The wearer's limb stands in this part, and the ankle hangs from it. It is made to one person's measurements. Positions are from the middle of the adapter's face below.

- The lined limb reaches 45.5 mm ahead and 65.5 mm behind, and is 91 mm wide, at 30 mm above its end. At 65 mm it reaches 49 and 69 mm, and is 95 mm wide.
- The limb's end may be at most 25 mm above the adapter.
- The knee must bend: keep the rear edge below 110 mm.
- A metal anchor joins it to the adapter. This is a ring of 68 mm outside, 36 mm bore and 5 mm thickness, with four 11 mm pillars on a 36 mm square that must touch the adapter.
- Load: 900 N upward with 97 N·m of bending, at each step, in supervised sessions.
- Five a year, each different; no laminating available.

Every limb differs and there is no laminating room, so I print the socket in PA12 straight from the measurements.

The bending is greatest where the wall meets the floor. The wall is 4.5 mm thick higher up and grows to about 9 mm at the sides as it runs into the floor. The floor is 22 mm thick. The anchor's ring lies in a recess 5.5 mm deep, flush with the inside, bedded in epoxy. That leaves 16.5 mm of nylon under it to spread the load.

Four 11.4 mm holes let the pillars through to the adapter. The screws then clamp metal on metal, and don't lose their tension as nylon creeps. That is why the recess is 0.5 mm deeper than the ring is thick: the pillars reach 17 mm below the ring, and with 17 mm of nylon there, a film of epoxy or a slightly thick print would hold them off the adapter. The anchor is bedded with the adapter screwed on and the socket pressed down against it, so that the epoxy fills the gap under the ring.

The brim rises beside the knee and drops to about 100 mm behind it. The weak point is fatigue: by my estimate the nylon works near its limit at full load. Supervision alone neither finds a crack nor stops a fall, so that is acceptable only for supervised sessions in an overhead harness, with wall and floor checked for cracks before each one and the socket scrapped at the first. For daily wear I'd want a laminate.

The part in FreeCAD (millimetres):

```python
"""Socket."""

import math
import FreeCAD as App
import Part
from FreeCAD import Vector

SIDES = (-1, 1)
FOUR_HOLE_PITCH = 36
SOCKET_WALL, SOCKET_FLOOR = 4.5, 22
ANCHOR_D, ANCHOR_BORE, ANCHOR_T, ANCHOR_EDGE, PILLAR_D = 68, 36, 5, 2, 11
ANCHOR_BED = 0.5  # epoxy under the ring, so that the pillars surely reach the adapter
SOCKET_ROWS = [(0, -33, 33, 33), (8, -40, 44, 39), (24, -46, 60, 46), (50, -50, 70, 50), (85, -53.5, 73.5, 52), (120, -56, 75, 53), (150, -58, 76, 54)]  # height, front, rear, half width


def polar(radius, angle):
    return (radius * math.cos(math.radians(angle)), radius * math.sin(math.radians(angle)))


def bolt_circle(diameter, count=4, start=45):
    return [polar(diameter / 2, start + 360 * k / count) for k in range(count)]


def corners(across, along):
    return [(i * across / 2, k * along / 2) for i in SIDES for k in SIDES]


def figure(*points):
    """A polygon in the XZ plane; a third number rounds that corner."""
    places = [Vector(p[0], 0, p[1]) for p in points]
    bends = []  # start, middle and end of each corner
    for i, corner in enumerate(places):
        if len(points[i]) > 2:
            radius = points[i][2]
            before = (places[i - 1] - corner).normalize()
            after = (places[(i + 1) % len(places)] - corner).normalize()
            half = before.getAngle(after) / 2
            reach = radius / math.tan(half)
            inward = (before + after).normalize()
            middle = corner + inward * (radius / math.sin(half) - radius)
            bends.append((corner + before * reach, middle, corner + after * reach))
        else:
            bends.append((corner, corner, corner))
    edges = []
    for i, (start, middle, end) in enumerate(bends):
        if len(points[i]) > 2:
            edges.append(Part.Arc(start, middle, end).toShape())
        edges.append(Part.LineSegment(end, bends[(i + 1) % len(bends)][0]).toShape())
    return Part.Face(Part.Wire(edges))


def rounds(points, diameter, start, end):
    """Round bosses or holes between two heights."""
    return [Part.makeCylinder(diameter / 2, end - start, Vector(x, y, start)) for x, y in points]


def turned(profile):
    """Revolves a profile of (diameter, height) about the Z axis."""
    section = figure(*[(d / 2, *rest) for d, *rest in profile])
    return section.revolve(Vector(0, 0, 0), Vector(0, 0, 1), 360)


FOUR_HOLES = corners(FOUR_HOLE_PITCH, FOUR_HOLE_PITCH)


def socket_body(rows):
    sections = []
    for height, front, rear, half in rows:
        points = [Vector((front + rear) / 2 + x * (rear - front) / 2, y * half, height) for x, y in bolt_circle(2, 12, 90)]
        curve = Part.BSplineCurve()
        curve.interpolate(Points=points, PeriodicFlag=True)
        sections.append(Part.Wire([curve.toShape()]))
    return Part.makeLoft(sections, True, False, False, 8)


def anchor_profile(more, top, bed=0):
    bore, outside, under = ANCHOR_BORE - 2 * more, ANCHOR_D + 2 * more, SOCKET_FLOOR - ANCHOR_T - bed
    return [(bore, under), (outside, under, ANCHOR_EDGE), (outside, top), (bore, top)]


room = [(SOCKET_FLOOR, -36, 42, 36), (32, -40.5, 55, 40.5)]
room += [(h + 2, front + SOCKET_WALL, rear - SOCKET_WALL, half - SOCKET_WALL) for h, front, rear, half in SOCKET_ROWS[3:]]
socket = socket_body(SOCKET_ROWS).cut(socket_body(room))

# The brim rises beside the knee and dips behind it
brim = figure((-80, 106), (-50, 108, 20), (-12, 142, 30), (45, 100, 50), (100, 98), (100, 180), (-80, 180))
socket = socket.cut(brim.translated(Vector(0, -70, 0)).extrude(Vector(0, 140, 0)))

# The anchor is bedded flush in the floor with epoxy
socket = socket.cut(turned(anchor_profile(0.3, SOCKET_FLOOR + 1, ANCHOR_BED)))
for hole in rounds(FOUR_HOLES, PILLAR_D + 0.4, 0, SOCKET_FLOOR):
    socket = socket.cut(hole)

result = socket
Part.show(result)
```
